This hollow shaft takes drive from a belt pulley forward through a robot's forearm; 300 a year. All positions are along its axis from the rear face of its ball bearing, forward positive.

The bearing is a 6807 (35 × 47 × 7), from 0 to 7, and its inner ring must not creep. The pulley, bore 35, has its belt at −33; its keyway can be ordered to suit. At 378 the shaft goes on as a second tube, 35 outside and 25 inside, with a 30.5 H7 socket 30.5 deep. The two are never parted again.

A second shaft, 20 mm across, runs inside. At our tube's rear end it turns in a needle bearing, 26 outside and 16 long, which must lie under the pulley. Torque is up to 2.5 N m at 2,500 rpm. The forearm's wall leaves a 43 mm way. Grease and warmth inside, no dirt.

Torque is trivial here; the fits decide the shape. I turn the tube from C45, 35 outside and 25 inside, from −41 to 408.

The needle bearing presses into a 16 mm deep seat at the rear, right under the pulley's key. A standard key for 35 mm is sunk 5 mm, which would break into that seat. A low 6 × 4 key, sunk 2.5 mm, leaves 2 mm of wall.

From the rear end to 3 mm past the bearing the outside is 34.95. Pulley and ring slide on, and the gap holds retaining compound for the ring.

The front ends in a spigot of 30.57 for the other tube's socket. At the full 0.07 mm of interference the pressure is about 38 MPa, which grips some 190 N m. At the loose end of the tolerances, 0.02 mm, it still grips over 50 N m, so the splice needs no key or pin.

CAD program (FreeCAD, mm):

```python
"""J4 rear tube, along z, with forward up. The rear face of its ball bearing, the brief's zero, lies at z = -88."""

import math
import FreeCAD as App
import Part
from FreeCAD import Vector

ORIGIN = Vector(0, 0, 0)
Y = Vector(0, 1, 0)
Z = Vector(0, 0, 1)
LEAD = 0.5  # lead-in chamfer of seats, spigots and shafts
KEYS = {35: (6, 4, 2.5, 14)}  # wide, high, sunk, long
B6807 = (35, 47, 7)
NEEDLE = (20, 26, 16)


def ring_seat(bearing):
    """Diameter and depth of the seat for an outer ring: N7, 0.01 tight for each 40 of its size."""
    _, d, wide = bearing
    return d - 0.01 * math.ceil(d / 40), wide


REAR_X = -88
WRIST_MOTOR_AT = {4: Vector(-144, 0, -94.5)}
BELT_OUT = 23
J4_TUBE = (35, 25, -129, 688)  # outside, bore, from, to
J4_SPLICE = (30.5, 290, 30, 0.07)  # spigot, where, how long, interference
GLUE_PLAY = 0.05  # leaves room for the retaining compound in a bearing's inner ring


def spin(points):
    """Revolves an outline of (radius, height) about the z axis."""
    corners = [Vector(r, 0, z) for r, z in points]
    return Part.Face(Part.makePolygon(corners + corners[:1])).revolve(ORIGIN, Z, 360)


def keyseat(d, middle):
    """The seat for a key, in a shaft of this size."""
    wide, _, sunk, long = KEYS[d]
    floor, r = d / 2 - sunk, wide / 2
    half = (long - wide) / 2
    start, end = middle - half, middle + half
    a, b = Vector(-r, floor, start), Vector(-r, floor, end)
    c, e = Vector(r, floor, end), Vector(r, floor, start)
    outline = Part.Wire([
        Part.LineSegment(a, b).toShape(),
        Part.Arc(b, Vector(0, floor, end + r), c).toShape(),
        Part.LineSegment(c, e).toShape(),
        Part.Arc(e, Vector(0, floor, start - r), a).toShape(),
    ])
    return Part.Face(outline).extrude(Y * sunk)


def stepped(*steps):
    """A shaft's outline from its high end down: (diameter, from, to) for each step, with a lead-in at both ends."""
    points = [p for d, start, end in steps for p in ((d / 2, start), (d / 2, end))]
    (r0, top), (r1, bottom) = points[0], points[-1]
    return [(r0 - LEAD, top), (r0, top - LEAD), *points[1:-1], (r1, bottom + LEAD), (r1 - LEAD, bottom)]


def seats(bore, top, bottom, low):
    """A bore's outline from its high end down, with seats (diameter, depth) one behind the other at the low end, each with a lead-in."""
    points, at = [], bottom
    for d, deep in low:
        points += [(d / 2 + 0.3, at), (d / 2, at + 0.3), (d / 2, at + deep)]
        at += deep
    return [(bore / 2, top), (bore / 2, at), *points[::-1]]


J4_BELT_X = WRIST_MOTOR_AT[4].x + BELT_OUT

(d, bore, start, _), (spigot, at, long, grip) = J4_TUBE, J4_SPLICE
journal = REAR_X + B6807[2] + 3
outside = stepped((spigot + grip, at + long, at), (d, at, journal + 2), (d - GLUE_PLAY, journal, start))
inside = seats(bore, at + long, start, [ring_seat(NEEDLE)])

piece = spin(outside + inside[::-1])
result = piece.cut(keyseat(d, J4_BELT_X + 1))
Part.show(result)
```
